A motor drive board in a robot base makes about 15 W of heat, which must reach the aluminium floor below it. The part between them also holds the board.

1. Board: 100 × 72 mm, with four holes for M3 screws on 90 × 62 mm. Datum is its centre.
2. The power transistors' heat comes out underneath in a strip 24 mm wide, along the middle of the long direction. A gap pad, 1 mm thick and pressed to 0.8 mm, goes there.
3. On both sides of the strip, plug pins stand out up to 3 mm below the board, within 40 mm of the centre lengthwise and at least 19 mm from the long centre line.
4. Floor: flat 3 mm sheet with two 5 mm holes, 90 mm apart on the long centre line; M4 screws come from below.
5. 120 a year.

Heat wants a short solid path, so this is a block of 6061, as large as the board and 10 mm thick, milled from plate. Bent sheet would carry the board too, but with little metal under the transistors.

Two ribs, 10 mm wide, stay at full height along the short ends. The board rests on them, and they hold the four M3 threads and two M4 threads. Between them a plinth 24 mm wide stops 0.8 mm lower, so tightening the board can press the pad to 0.8 mm and no further. The board is screwed down only at its corners, so the pad's push bows it up a little between them. In the middle the pad then stays thicker, at worst near its free 1 mm, and there the heat's temperature drop through it is up to a quarter higher. That misses need 2. A soft grade of pad lessens this but still springs back, so the pad must be a putty grade, which yields until the board lies flat again. On the first board, a day after tightening, the gap under the middle of both long edges must be back to 4 mm.

Beside the plinth the face drops 4 mm below the board, which clears the 3 mm pins. Through 9.2 mm of aluminium over 80 × 24 mm, 15 W cost less than half a kelvin. The underside is flat on the floor. The plate is tumbled to take off burrs and left bare.

CAD program (FreeCAD, mm):

```python
"""Heat plate."""

import FreeCAD as App
import Part
from FreeCAD import Vector

DRIVE_BOARD = (100, 72)
DRIVE_SCREWS = (90, 62)
HEAT_T, HEAT_RIB, HEAT_PLINTH, HEAT_RELIEF, PAD_T = 10, 10, 24, 4, 0.8  # PAD_T is the 1 mm gap pad once pressed
CORNERS = ((-1, -1), (1, -1), (-1, 1), (1, 1))


def grid(dx, dy, z=0):
    return [Vector(x * dx / 2, y * dy / 2, z) for x, y in CORNERS]


def pair(dx, z=0):
    return [Vector(x * dx / 2, 0, z) for x in (-1, 1)]


def drilled(places, d, depth, above=1):
    return [Part.makeCylinder(d / 2, depth + above, p - Vector(0, 0, depth)) for p in places]


def make_heat_plate():
    (l, w), inner = DRIVE_BOARD, DRIVE_BOARD[0] - 2 * HEAT_RIB
    plate = Part.makeBox(l, w, HEAT_T, Vector(-l / 2, -w / 2, 0))
    plate = plate.cut(Part.makeBox(inner, w, PAD_T, Vector(-inner / 2, -w / 2, HEAT_T - PAD_T)))
    for y in (-1, 1):
        middle = y * (w + HEAT_PLINTH) / 2
        relief = Part.makeBox(inner, w, HEAT_RELIEF, Vector(-inner / 2, middle - w / 2, HEAT_T - HEAT_RELIEF))
        upright = [e for e in relief.Edges if e.BoundBox.ZLength > HEAT_RELIEF / 2]
        plate = plate.cut(relief.makeFillet(6.5, upright))  # room for the terminals' legs
    holes = drilled(grid(*DRIVE_SCREWS, HEAT_T), 3, HEAT_T + 1)
    holes += drilled(pair(DRIVE_SCREWS[0], HEAT_T), 4, HEAT_T + 1)
    for hole in holes:
        plate = plate.cut(hole)
    return plate.removeSplitter()


result = make_heat_plate()
Part.show(result)
```
